The forearm of a bench arm, between elbow and wrist. All pins are parallel; the datum is the elbow pin, with x forward and z up.

- Elbow (0, 0): sits in a boom fork with a 30.4 mm gap, on a 10 mm sleeve in two 12 mm bushes with 1 mm flanges.
- Wrist (222, 0): takes a tool link with a 16 mm eye, 18 mm over its flanges.
- Rocker pin (194, 0): two rocker plates, 30.4 mm apart, swing outside the stick on a 10 mm sleeve in flanged 12 mm bushes, 4 mm deep.
- Elbow actuator's rod (−60, 0) and wrist actuator's rear end (−58, 46): eyes as at the wrist.
- Eyes turn on 10 mm sleeves clamped by M6 bolts.
- Each actuator can push or pull with 1,060 N: the elbow's at 38 to 90 degrees to the stick, the wrist's roughly along it.
- Low mass matters, since the boom carries it.
- 60 a year, for a dry room.

Five pins have to stay parallel, so I mill the stick from one piece of 6061-T6 and finish the holes in one setting. The bar is 28 mm wide, which leaves 0.4 mm of play between the elbow's bush flanges and the boom, and 20 mm deep.

Each end is slotted 18.4 mm wide for the 16 mm eyes and their flanges, which leaves 4.8 mm cheeks. The front slot runs 38 mm back from the wrist pin, so the rocker's bushes sit in the cheeks. At the tail the same two cheeks rise to carry the upper actuator pin.

The tail is the weakest place. About 43 mm behind the elbow, the actuators' moments can add to 1,060 × (46 + 17) = 67 N m on 640 mm³, or 104 MPa. The alloy yields above 240 MPa. The slot's root slants, so the underside opens first and the top stays solid further back.

Fork holes are 10 mm in the near cheek and 6.2 mm in the far one, so each bolt clamps its sleeve and not the fork.

The model, in build123d:

```python
"""Stick. The elbow pin is the origin, as in the brief, but x points back, to the tail, and y up; the pins lie along z."""

import cmath
import math
from build123d import *

EDGE = 0.5  # broken outer edges
FINE_EDGE = 0.3  # lead-ins of the holes
BAR = 20  # depth of boom and stick
BAR_W = 28
SLOT_W = 18.4  # narrow forks: an eye, two bush flanges and their end play
INSIDE_R = 4.5
BOLT_HOLE = 6.2
LEAD_IN = 0.4  # on the inner edges of every fork
BUSH_OD = 12
SLEEVE_SEAT = 10
STICK_L, TAIL_L, ROCKER_BASE = 222, 60, 28
STICK_TOP_PIN, STICK_TOP_R = (58, 46), 9
TAIL_BULGE, TAIL_BULGE_R = (79, 12), 24
NOSE_SLOT = 38
TAIL_SLOT = (16, 42)  # the slanted root, at the bar's underside and at its top


def polar(length, angle):
    return cmath.rect(length, math.radians(angle))


def heading(a, b):
    return math.degrees(cmath.phase(b - a))


def xy(p):
    return (p.real, p.imag)


def level(z):
    return Plane.XY.offset(z)


def near(items, *points):
    return [min(items, key=lambda v: (v.center() - Vector(p)).length) for p in points]


def bore(plane, places, d, depth, lead=0.0, through=False):
    """Cutters for holes that go down from a plane, with a lead-in at the mouth, and at the far end if they go through."""
    r = d / 2
    wall = [(r + lead, 0), (r, -lead)] if lead else [(r, 0)]
    wall += [(r, lead - depth), (r + lead, -depth)] if through and lead else [(r, -depth)]
    with BuildPart(mode=Mode.PRIVATE) as cutter:
        with BuildSketch(Plane.XZ):
            Polygon((0, 0), *wall, (0, -depth), align=None)
        revolve(axis=Axis.Z)
    return [plane.location * Pos(p) * cutter.part for p in places]


def fork_holes(plane, places, width):
    """Cutters for a fork of this width: the sleeve's seat in the near cheek, the bolt's hole in the far one."""
    return bore(plane, places, BOLT_HOLE, width, FINE_EDGE, True) + bore(plane, places, SLEEVE_SEAT, width / 2, FINE_EDGE)


def round_ends(*ends):
    """Patches over the round ends of forks, each given by its pin and the way that it points."""
    with BuildSketch(mode=Mode.PRIVATE) as mouths:
        with Locations(*[Location(pin, way) for pin, way in ends]):
            Rectangle(BAR / 2 + 1, BAR + 2, align=(Align.MIN, Align.CENTER))
    return mouths.sketch


def fork_lead_ins(outline, mouths, gap):
    """Cutters for the inner edges of two cheeks, where their outline lies within the mouths."""
    with BuildPart(mode=Mode.PRIVATE) as cheek:
        extrude(level(gap / 2) * outline, amount=2 * LEAD_IN)
        chamfer(cheek.edges().group_by(Axis.Z)[0], LEAD_IN)
    with BuildPart(mode=Mode.PRIVATE) as cutter:
        extrude(level(gap / 2) * mouths, amount=LEAD_IN)
        add(cheek.part, mode=Mode.SUBTRACT)
    return [cutter.part, cutter.part.mirror(Plane.XY)]


def stick_outline():
    half, top, tail, bulge = BAR / 2, complex(*STICK_TOP_PIN), complex(TAIL_L), complex(*TAIL_BULGE)

    def touch(centre, r, side):
        return centre + polar(r, heading(centre, bulge) + side * math.degrees(math.acos(r / abs(bulge - centre))))

    upper, lower, root = touch(top, STICK_TOP_R, 1), touch(tail, half, -1), (top.real - STICK_TOP_R, half)
    with BuildSketch(mode=Mode.PRIVATE) as outline:
        with BuildLine():
            Line((-STICK_L, -half), (TAIL_L, -half))
            RadiusArc((TAIL_L, -half), xy(lower), -half)
            Polyline(xy(lower), TAIL_BULGE, xy(upper))
            ThreePointArc(xy(upper), xy(top + STICK_TOP_R * 1j), xy(top - STICK_TOP_R))
            Polyline(xy(top - STICK_TOP_R), root, (-STICK_L, half))
            ThreePointArc((-STICK_L, half), (-STICK_L - half, 0), (-STICK_L, -half))
        make_face()
        fillet(near(outline.vertices(), TAIL_BULGE), TAIL_BULGE_R)
        fillet(near(outline.vertices(), root), INSIDE_R)
    return outline.sketch


def stick_mouths():
    """The nose, and the tail from its lower pin round to its upper one."""
    (x, y), reach = STICK_TOP_PIN, TAIL_BULGE[0] + 1
    with BuildSketch(mode=Mode.PRIVATE) as mouths:
        add(round_ends(((-STICK_L, 0), 180)))
        Polygon((TAIL_L, -BAR), (reach, -BAR), (reach, y + BAR), (x - BAR, y + BAR), (x - BAR, y), (TAIL_L, y), align=None)
    return mouths.sketch


half = BAR / 2
with BuildPart() as stick:
    extrude(stick_outline(), amount=BAR_W / 2, both=True)
    chamfer(stick.edges().group_by(Axis.Z)[0] + stick.edges().group_by(Axis.Z)[-1], EDGE)
    with BuildSketch():
        with Locations((NOSE_SLOT - STICK_L, 0)):
            Rectangle(3 * BAR, 2 * BAR, align=(Align.MAX, Align.CENTER))
        Polygon((TAIL_SLOT[0], -half), (TAIL_SLOT[0], -BAR), (5 * BAR, -BAR), (5 * BAR, 3 * BAR), (TAIL_SLOT[1], 3 * BAR), (TAIL_SLOT[1], half), align=None)
    extrude(amount=SLOT_W / 2, both=True, mode=Mode.SUBTRACT)
    add(fork_lead_ins(stick_outline(), stick_mouths(), SLOT_W), mode=Mode.SUBTRACT)
    face = level(BAR_W / 2)
    add(bore(face, [(0, 0), (ROCKER_BASE - STICK_L, 0)], BUSH_OD, BAR_W, FINE_EDGE, True), mode=Mode.SUBTRACT)
    add(fork_holes(face, [(-STICK_L, 0), (TAIL_L, 0), STICK_TOP_PIN], BAR_W), mode=Mode.SUBTRACT)

result = stick.part
```
